- Protects the back of a prosthetic foot's carbon shank from two clamping bolts.
- Shank: flat, 11 mm thick, 45 mm wide at the top and 50 mm wide 55 mm lower. Its 9 mm bolt holes lie on the centreline, 16 and 42 mm below the top edge.
- On the front a steel adapter, up to 28 mm wide, bears from the top edge to 51.5 mm below it.
- Behind the part: two M8 bolts with 16 mm washers, each tightened to about 12.5 kN.
- The surface pressure on the laminate should be well below what the washers alone would give, and nothing may cut the fibres.
- Worn daily, with sweat; 2,000 a year.

Without a plate, each washer would press on a ring between 16 and 9 mm in diameter, 137 mm², at 91 MPa. One plate under both bolts, 28 by 53 mm, has about 1,300 mm² of contact and brings the average down to 19 MPa. The pressure is not even, though: 2 mm of steel spreads each washer's force at about 45°, over a ring between 20 and 9 mm in diameter, 250 mm². Near the bolts the laminate therefore takes about 50 MPa, which is still 45 % less than under the washers alone. The plate is as wide as the adapter's back at its widest and covers nearly the same height, so the shank is squeezed between two similar faces.

It is a flat piece, so it is laser-cut from 2 mm stainless 316, which withstands sweat. The two 9 mm holes match those in the shank. Corners of 7 mm radius and tumbled edges keep it from cutting into the laminate.

The part in build123d (millimetres):

```python
"""Backing plate. Spreads the adapter bolts' force over the back of the shank

The origin is midway between the bolts, 29 mm below the shank's top edge; y points up the shank, and the face at z = 0 lies on the laminate.
"""

from build123d import *

shank_bolt_gap = 26
shank_hole_d = 9
plate_w, plate_h, plate_t, plate_r = 28, 53, 2, 7

with BuildPart() as plate:
    with BuildSketch():
        RectangleRounded(plate_w, plate_h, plate_r)
        with GridLocations(0, shank_bolt_gap, 1, 2):
            Circle(shank_hole_d / 2, mode=Mode.SUBTRACT)
    extrude(amount=plate_t)

result = plate.part
```
